- Job: cross member under the shelf of a welding cart; it carries two casters.
- Shelf above: 3 mm sheet with 9 mm holes on the beam's centre line, 120 and 280 mm to each side of the cart's middle. It also has open 22 mm holes above every caster hole.
- Side flanges of the shelf hang down 676 mm apart; the beam lies between them.
- Casters below: centred 255 mm to each side of the middle. Their plates are 94 mm wide and 110 mm along the beam, with M8 holes 70 x 84 mm apart (84 along the beam).
- Heights: casters 155 mm; shelf underside 207 mm above the floor when the cart stands on its feet. The wheels should then just clear the floor.
- Load: half of a 300 kg cell, 1.5 kN, at worst at mid-length.
- Earth: the cart's frame is earthed through its bolted joints, so the faces of shelf and beam that meet must be bare of powder.
- Workshop floor, dust. 400 a year.

The gap between shelf and caster is 52 mm. Box section 101.6 x 50.8 x 3.18 mm fills it and leaves the wheels about 1 mm clear. It is also wider than the 94 mm caster plate. It needs only sawing to 640 mm, drilling and powder coating, with the upper face masked so that bare steel meets the shelf and earths the beam.

With 1.5 kN in the middle of the 510 mm between casters, the moment is 190 N m. Over a section modulus of about 15,600 mm³ that is 12 MPa, so strength doesn't set the wall.

Each screw clamps one wall only, since a bolt through both would crush the box. The upper wall has 9 mm holes for the shelf screws, the lower wall for the casters. Opposite every one is a 22 mm hole that lets a nut and its socket in. Those in the upper wall line up with the shelf's own openings, so the caster nuts are reached from above. The caster plates cover the lower holes at 280 mm, so the beam is bolted to the shelf before the casters go on.

The model, in FreeCAD:

```python
"""Caster beam. The origin is the middle of the box: y runs along the beam from the cart's middle, z points up to the shelf."""

import FreeCAD as App
import Part
from FreeCAD import Vector

BEAM = (101.6, 50.8, 3.18, 640)  # caster beam
BEAM_SCREWS = [(0, y) for y in (-280, -120, 120, 280)]
NUT_ACCESS = 22  # in shelf and beam, in line with each nut
CASTER_Y = 255
CASTER_HOLES = (70, 84)
CLEAR = {2: 2.4, 3: 3.4, 4: 4.5, 5: 5.5, 6: 6.6, 8: 9, 12: 13}


def corners(w, h, x=0, y=0):
    return [(x - w / 2, y - h / 2), (x + w / 2, y - h / 2), (x + w / 2, y + h / 2), (x - w / 2, y + h / 2)]


def rounded_bar(w, h, length, r):
    """A bar along y, centred on the origin, with its long edges rounded."""
    bar = Part.makeBox(w, length, h, Vector(-w / 2, -length / 2, -h / 2))
    return bar.makeFillet(r, [e for e in bar.Edges if e.BoundBox.YLength > length / 2])


def beam_holes():
    return [p for way in (-1, 1) for p in corners(*CASTER_HOLES, 0, way * CASTER_Y)]


def beam_drilling():
    """Diameter, wall (1 is the upper) and places. Each screw clamps one wall, and is reached through the other."""
    return [(CLEAR[8], 1, BEAM_SCREWS), (NUT_ACCESS, 1, beam_holes()), (CLEAR[8], -1, beam_holes()), (NUT_ACCESS, -1, BEAM_SCREWS)]


w, h, t, length = BEAM
part = rounded_bar(w, h, length, 2 * t)
part = part.cut(rounded_bar(w - 2 * t, h - 2 * t, length, t))
for d, side, points in beam_drilling():
    part = part.cut([Part.makeCylinder(d / 2, h, Vector(x, y, 0), Vector(0, 0, side)) for x, y in points])

result = part.removeSplitter()
Part.show(result)
```
